- Closes the outer end of a drone's arm and shows a green light to the pilot.
- It fits the mouth of an aluminium clamp: bore 30.1 mm, outside 34 mm. Depths count inward from the mouth.
- The arm tube, 30 x 27 mm, should stop at depth 23.
- The clamp has openings that must be closed outside the tube's end: a 2 mm slit along the bottom, and a 2.5 mm slit across each side at depth 17, open to the bore for 4 mm above and below the axis.
- Leads come down through a 22 mm hole in the top, centred at depth 14, and must stay free.
- Carries a round lamp board, 25 x 1.6 mm, with green LEDs facing out.
- Rain, spray mist, sun, knocks on landing.
- 12,000 a year.

Besides passing light, the lens has to close three slits and stop the tube. One moulding in green polycarbonate does it all; PC is clear and takes knocks. It must be a UV-stabilised grade, as plain PC yellows and turns brittle in the sun.

A 32 mm shoulder meets the clamp's end, and a 30 mm spigot centres the lens in the bore. From it a trough-shaped tongue runs 23 mm inward. It lies over the bottom slit and across both side slits, bedded in sealant, and its end is the stop for the tube.

The tongue's edges end 8 mm above the axis at the root and 7 mm at the tip. Above that it is open, so the leads drop in between. The edges still stand 3 mm above the openings of the side slits.

The board slides in from behind to a seat 6 mm beyond the shoulder. The front is 2.5 mm thick. Drafted surfaces on both sides of the shoulder let the tool part there, without slides.

The model, in build123d:

```python
"""Lamp lens. Origin on the axis at the clamp's mouth; z points outward and x down. Its tongue, a trough bedded in sealant, covers the clamping slit and both relief slits beyond the tube, and is the stop for the tube's end."""

import math
from build123d import *

FINE_DRAFT = 0.6
TUBE_D = 30
TUBE_BORE = 27
TUBE_PAST = 12
CLAMP_TO = 35
CLAMP_BORE = TUBE_D + 0.1
LENS_D, LENS_L, LENS_SPIGOT, LAMP_BOARD_D, LAMP_SEAT = 32, 15, 3, 25, 6
LENS_TONGUE_TOP = 8  # over the tube's axis; the leads come down between the tongue's edges


def tan(degrees):
    return math.tan(math.radians(degrees))


def anticlockwise(points):
    area = sum(a[0] * b[1] - a[1] * b[0] for a, b in zip(points, points[1:] + points[:1]))
    return points if area > 0 else points[::-1]


def inset(points, by):
    """A polygon with each side moved inward."""
    corners, moved = [Vector(*p) for p in anticlockwise(points)], []
    for k, corner in enumerate(corners):
        a, b = (corner - corners[k - 1]).normalized(), (corners[(k + 1) % len(corners)] - corner).normalized()
        shift = Vector(-a.Y - b.Y, a.X + b.X) * (by / (1 + a.dot(b)))
        moved.append((corner.X + shift.X, corner.Y + shift.Y))
    return moved


def outline(points, plane=Plane.XY, corner=0):
    with BuildSketch(plane) as sketch:
        Polygon(*anticlockwise(list(points)), align=None)
        if corner:
            fillet(sketch.vertices(), corner)
    return sketch.sketch


def rectangle(x0, x1, y0, y1):
    return [(x0, y0), (x1, y0), (x1, y1), (x0, y1)]


def turned(profile, at=(0, 0, 0), way=(0, 0, 1), mode=Mode.ADD):
    """Revolves a profile of (diameter, height) about the axis through at."""
    frame = Plane(at, z_dir=way)
    section = Plane(at, x_dir=frame.x_dir, z_dir=-frame.y_dir)
    return revolve(outline([(d / 2, h) for d, h in profile], section), Axis(at, way), mode=mode)


def tiers(points, steps, plane=Plane.XY, mode=Mode.ADD):
    """Lofts a polygon through steps of (height, inset)."""
    return loft([outline(inset(points, by), plane.offset(z)) for z, by in steps], ruled=True, mode=mode)


LENS_REACH = CLAMP_TO - TUBE_PAST

spigot, lean = CLAMP_BORE - 0.1, LENS_REACH * tan(FINE_DRAFT)
with BuildPart() as tongue:
    turned([(spigot, 0), (spigot - 2 * lean, -LENS_REACH), (TUBE_BORE, -LENS_REACH), (TUBE_BORE - 2 * lean, 0)])
    tiers(rectangle(-LENS_TONGUE_TOP, TUBE_D, -TUBE_D, TUBE_D), [(0, 0), (-LENS_REACH, 1)], mode=Mode.INTERSECT)
with BuildPart() as lens:
    turned([(0, LENS_L), (LENS_D - 8, LENS_L), (LENS_D - 2.5, LENS_L - 3), (LENS_D - 1.5, 2), (LENS_D, 1.5), (LENS_D, 0), (spigot, 0), (spigot - 0.2, -LENS_SPIGOT),
            (LAMP_BOARD_D + 0.6, -LENS_SPIGOT), (LAMP_BOARD_D + 0.2, LAMP_SEAT), (LAMP_BOARD_D - 1.6, LAMP_SEAT), (LAMP_BOARD_D - 2, LENS_L - 2.5), (0, LENS_L - 2.5)])
    add(tongue.part)

result = lens.part
```
